Middle housing of a servo actuator, 120 a year. It holds the stator and passes 9.8 kN of pull along its axis, 15 kN at peak.

Datum: actuator axis, z rearward from the trunnion.
- Stator: 91.9 across, 62 long, from z = 44; front winding 82 across, from z = 35. Its leads leave at z = 110, x = -2, toward +y.
- Front flange: joint at z = 29, spigot 83.9 × 3, M6 screws at (±20, ±47.5). Between y = ±34 its sides are drawn in to x = ±42.4. Other M6 heads, 10 across, stand on it at (±44, ±44) and need a key from behind.
- Bearing housing: joint at z = 122, M6 screws at (±48, ±23). A 95.9 mm ring stands 3 mm out of it. It is 63 long and can share this part's outline.
- Terminal box on the face y = 55: M5 at x = -20, z = 81; inside it an M4 earth screw at x = -17, z = 95.
- Rating plate on y = -55: M4 at x = ±27, z = 44 and 99.

Two housings can share one outline, so I use an extruded 6063-T6 profile, sawn to 93 mm and bored. It is 110 mm square with hollow corners. Their slanted faces lie 56.5 mm from the axis; the nearest screw head begins at 57.2, and a key reaches it along the hollow.

A 92 mm bore takes the stator from the rear. It ends at z = 44 in a step down to 84 mm, which stops the stack and centres the front flange. The rear mouth is 96 mm for the ring. At the flats 9 mm of wall remain round the stator.

Each joint has four M6 screws, 3.75 kN apiece at peak, in threads 12 deep in front and 15 behind. The leads leave through a 9 mm hole behind the stack. Of the four shallow notches at the front joint, the two at y = ±55 let the flange be prised off. The two at x = ±55 lie 9.6 mm outside its drawn-in sides, where a lever finds nothing to lift, and can be left out.

The model, in CadQuery:

```python
"""Stator housing."""

import math
import cadquery as cq

LEAD_IN = 0.5  # chamfer at the mouth of every seat
PITCH = {3: 0.5, 4: 0.7, 5: 0.8, 6: 1, 8: 1.25, 10: 1.5}
TAP_DRILL = {3: 2.5, 4: 3.3, 5: 4.2, 6: 5, 8: 6.8, 10: 8.5}
DRILL_POINT = 140
BODY_HALF = 55
PAD_HALF = 33
PAD_R = 3
DIAGONAL = 56.5
STATOR_AT = 29
SEAM_AT = 122
FRONT_TIES = (20, 47.5)
REAR_TIES = (48, 23)
NOTCH_W, NOTCH_H, NOTCH_DEPTH = 42, 4, 3
LABEL_X, LABEL_Z = 27, (44, 99)
STATOR_D = 92
STACK_AT = 44
FLANGE_PILOT = 84
RETAINING_D = 96
PILOT_L = 3
BOX_Z = 110
BOX_SCREW_X = -20
BOX_SCREW_PITCH = 58
WIRE_WAY_X = -2
WIRE_WAY_D = 9
EARTH_AT = (-17, 95)
SIDES = (1, -1)


def polar(radius, angle):
    return radius * math.cos(math.radians(angle)), radius * math.sin(math.radians(angle))


def turned(a, b, angle):
    c, s = polar(1, angle)
    return a * c - b * s, a * s + b * c


def four(a, b):
    return [(a, b), (-a, b), (-a, -b), (a, -b)]


def tapped(face, points, d, depth):
    """Blind tapped holes, sunk from the workplane face at points."""
    drill_r = TAP_DRILL[d] / 2
    drilled = depth + 3 * PITCH[d]
    tip = drilled + drill_r / math.tan(math.radians(DRILL_POINT / 2))
    tool = (
        cq.Workplane("XZ")
        .polyline([(0, 0), (d / 2, 0), (d / 2, -depth), (drill_r, -depth), (drill_r, -drilled), (0, -tip)])
        .close()
        .revolve(360, (0, 0), (0, 1))
        .val()
    )
    return face.pushPoints(points).eachpoint(lambda loc: tool.moved(loc), True)


PAD_ROOT = DIAGONAL * math.sqrt(2) - PAD_HALF
HOUSING_PROFILE = [
    turned(a, b, 90 * k)
    for k in range(4)
    for a, b in ((BODY_HALF, PAD_HALF), (PAD_ROOT, PAD_HALF), (PAD_HALF, PAD_ROOT), (PAD_HALF, BODY_HALF))
]

# Faces that the holes start from; the local axes of the box side are (z, x)
front = cq.Workplane(cq.Plane((0, 0, STATOR_AT), (1, 0, 0), (0, 0, -1)))
rear = cq.Workplane("XY", origin=(0, 0, SEAM_AT))
label_side = cq.Workplane("XZ", origin=(0, -BODY_HALF, 0))
box_side = cq.Workplane("ZX", origin=(0, BODY_HALF, 0))

housing = (
    cq.Workplane("XY", origin=(0, 0, STATOR_AT))
    .polyline(HOUSING_PROFILE)
    .close()
    .extrude(SEAM_AT - STATOR_AT)
    .edges("|Z")
    .fillet(PAD_R)
)

# flange pilot, stator seat and retaining ring seat
bore = (
    cq.Workplane("XZ")
    .polyline([
        (0, STATOR_AT),
        (FLANGE_PILOT / 2 + LEAD_IN, STATOR_AT),
        (FLANGE_PILOT / 2, STATOR_AT + LEAD_IN),
        (FLANGE_PILOT / 2, STACK_AT),
        (STATOR_D / 2, STACK_AT),
        (STATOR_D / 2, SEAM_AT - PILOT_L - LEAD_IN),
        (STATOR_D / 2 + LEAD_IN, SEAM_AT - PILOT_L),
        (RETAINING_D / 2, SEAM_AT - PILOT_L),
        (RETAINING_D / 2, SEAM_AT - LEAD_IN),
        (RETAINING_D / 2 + LEAD_IN, SEAM_AT),
        (0, SEAM_AT),
    ])
    .close()
    .revolve(360, (0, 0), (0, 1))
)
housing = housing.cut(bore)

# prying notches
notches = (
    cq.Workplane("XY", origin=(0, 0, STATOR_AT))
    .polarArray(BODY_HALF + NOTCH_DEPTH, 0, 360, 4)
    .rect(4 * NOTCH_DEPTH, NOTCH_W)
    .extrude(NOTCH_H)
    .edges("|Z")
    .fillet(3.5)
)
housing = housing.cut(notches)

housing = housing.cut(tapped(front, four(*FRONT_TIES), 6, 12))
housing = housing.cut(tapped(rear, four(*REAR_TIES), 6, 15))
housing = housing.cut(tapped(label_side, [(s * LABEL_X, z) for s in SIDES for z in LABEL_Z], 4, 5))  # for a rating plate

# the motor's leads come out over the end winding
wire_way = box_side.pushPoints([(BOX_Z, WIRE_WAY_X)]).circle(WIRE_WAY_D / 2).extrude(-BODY_HALF)
housing = housing.cut(wire_way)

housing = housing.cut(tapped(box_side, [(EARTH_AT[1], EARTH_AT[0])], 4, 6.5))
housing = housing.cut(tapped(box_side, [(BOX_Z - BOX_SCREW_PITCH / 2, BOX_SCREW_X)], 5, 8.5))

result = housing
```
